This corner post of a welded machine frame stands between two beams, each 100 mm wide and 3000 mm apart, and carries about 10 kN downward. Heights count from its foot. A sheet-metal bin hangs on its left face by 9 mm holes on the centre line at 1267.5, 1907.5, 2192.5 and 2832.5 mm. Bin and contents weigh up to 350 kg, centred 720 mm out, and a second post shares them equally. On the right face a mesh guard needs two M6 bolts, 30 mm forward of centre, at 290 and 990 mm. On the rear face an air regulator needs two M5 screws 60 mm apart, centred, at 1290 mm. The inside can't be reached once the frame is welded. It stands in a dry hall; 20 are needed a year.

Everything here is bolted to a closed tube, so the wall itself must hold the threads. I use 100 x 100 square tube in S235, flush with the beams, with an 8 mm wall. That gives an M8 bolt 8 mm of thread, over six turns; a 5 mm wall would give four.

The bin's half share makes 1.7 kN x 0.72 m = 1.2 kNm. Spread over four bolts and taken about the bin's lower edge, the top bolt pulls only about 0.45 kN. The downward 10 kN on some 2800 mm² of steel is under 4 MPa, so the threads set the wall and not the load.

The tube is sawn square to 3000 mm, then drilled and tapped through one wall at a time before welding: four M8 on the left, two M6 on the right, two M5 at the rear. It is painted with the frame.

CAD program (CadQuery, mm):

```python
"""Front left post."""

import cadquery as cq


def row(count, pitch, middle=0):
    return [middle + (k - (count - 1) / 2) * pitch for k in range(count)]


POST_TUBE = dict(w=100, h=100, wall=8, r=12)
TUBE = 100
HEIGHT = 3310
UNDERSIDE = 110
SILL = UNDERSIDE + TUBE
LINTEL = HEIGHT - TUBE
EYE_SCREWS = 60
BIN_Z = 1335
TIER = 925
BIN_BOLTS = row(2, 640)
GUARD_Y = 20
GUARD_SCREW_Z = (500, 1200)
PURGE_Z = 1500


def bar(w, h, r, length):
    return cq.Workplane("XY").rect(w, h).extrude(length).edges("|Z").fillet(r)


def drill(d, plane, across, heights, depth):
    """Holes at places across a face and heights above the floor."""
    return plane.pushPoints([(u, z) for u in across for z in heights]).circle(d / 2).extrude(depth)


BIN_BOLT_Z = [z + b for z in row(2, TIER, BIN_Z + TIER) for b in BIN_BOLTS]

# The faces, with their origins at floor level
left = cq.Workplane("YZ", origin=(-TUBE / 2, 0, -SILL))
right = cq.Workplane("YZ", origin=(TUBE / 2, 0, -SILL))
back = cq.Workplane("XZ", origin=(0, TUBE / 2, -SILL))

w, h, wall, r = (POST_TUBE[k] for k in ("w", "h", "wall", "r"))

result = (
    bar(w, h, r, LINTEL - SILL)
    .cut(bar(w - 2 * wall, h - 2 * wall, r - wall, LINTEL - SILL))
    .cut(drill(8, left, [0], BIN_BOLT_Z, 10))
    .cut(drill(6, right, [GUARD_Y - TUBE / 2], GUARD_SCREW_Z, -10))
    .cut(drill(5, back, row(2, EYE_SCREWS), [PURGE_Z], 10))
)
```
